- Job: pull a moulded display bezel back against a sheet-metal front panel so that it cannot rattle. Press on the panel's back with at least 15 N at each side.
- Bezel: two bosses, 5.8 mm across and 114 mm apart, each cored for a 2.9 mm tapping screw. Their end faces lie in one plane, which is the datum.
- Panel: on the line through both bosses its back lies 22.5 mm in front of that plane. It slopes 9° about this line, farther away at the top.
- The panel's opening is 127.2 mm wide, centred between the bosses; only the metal outside it can be pressed on.
- A circuit board's back lies 6.4 mm in front of the datum, between the bosses, and must not be touched.
- Indoors, dry. 1,500 a year.

Screwing a rigid bracket down would leave the grip to tolerances, so the clamp is a spring: one strip of 301 stainless, 0.4 thick and 24 wide, cut and folded into a U.

The web lies flat on the bosses, behind the board. The legs stand 135.2 mm apart over their outsides and land about 3.6 mm beyond the opening's edge. Their ends are cut at 9°, so the full width bears on the sloping panel.

In its free shape each leg is 0.7 mm too long. Tightening the screws bends the web by that much and gives an estimated 28 N a leg, still to be tested. The lever from screw to leg is 10.4 mm. Across the 3.4 mm screw hole the stress is 28 × 10.4 / (20.6 × 0.4² / 6) = 530 MPa. Mild sheet would stay bent; hard 301 springs back.

Half a millimetre would be too little. It gives 20 N, and a leg that comes out 0.2 mm short, as folded sheet may, would press with only 20 × 0.3 / 0.5 = 12 N, 3 N under the need. With 0.7 mm, by the same estimate, a leg 0.2 mm short still gives 20 N, and one 0.2 mm long 36 N at 680 MPa, under the 965 MPa or so at which full-hard 301 yields.

CAD program (OpenSCAD, mm):

```openscad
// Bezel clamp.

$fn = 96;

T = 1.2;  // thickness of the front panel
CLEAR = 3.4;  // for a 2.9 tapping screw
DISPLAY_TILT = 9;
DISPLAY_SINK = 5.2;
BEZEL_CUT = [63.6, 40.8, 50.3, 4.5];
CLAMP_X = 57;
CLAMP_BACK = 18.5;
CLAMP_W = 24;
CLAMP_T = 0.4;
CLAMP_PRELOAD = 0.7;
CLAMP_HOLES = [[-CLAMP_X, 0], [CLAMP_X, 0]];

x = BEZEL_CUT[0] + 4;
leg = 30;  // before the legs are trimmed
inside = 4 * CLAMP_T;  // bend radii
outside = inside + CLAMP_T;
eps = 0.01;

// A block with its two lower corners rounded about the bend centres.
module trough(r, top) {
    hull() {
        for (side = [-1, 1])
            translate([side * (x - outside), inside])
                circle(r);
        translate([-(x - outside) - r, inside])
            square([2 * (x - outside + r), top - inside]);
    }
}

// Folded sheet: a flat base just under z = 0, the plane of the bosses' ends, with a leg at each end.
module sheet() {
    rotate([90, 0, 0])
        linear_extrude(CLAMP_W, center = true)
            difference() {
                trough(outside, leg);
                trough(inside, leg + 1);
            }
}

// Everything that lies more than the preload beyond the back of the fascia, the sloping front panel.
module fascia() {
    translate([0, 0, CLAMP_BACK])
        rotate([DISPLAY_TILT, 0, 0])
            translate([-x - 1, -CLAMP_W, DISPLAY_SINK + CLAMP_PRELOAD - T])
                cube([2 * (x + 1), 2 * CLAMP_W, leg]);
}

difference() {
    sheet();
    fascia();  // the legs stand on the fascia's back
    for (p = CLAMP_HOLES)
        translate([p[0], p[1], -CLAMP_T - eps])
            cylinder(d = CLEAR, h = CLAMP_T + 2 * eps);
}
```
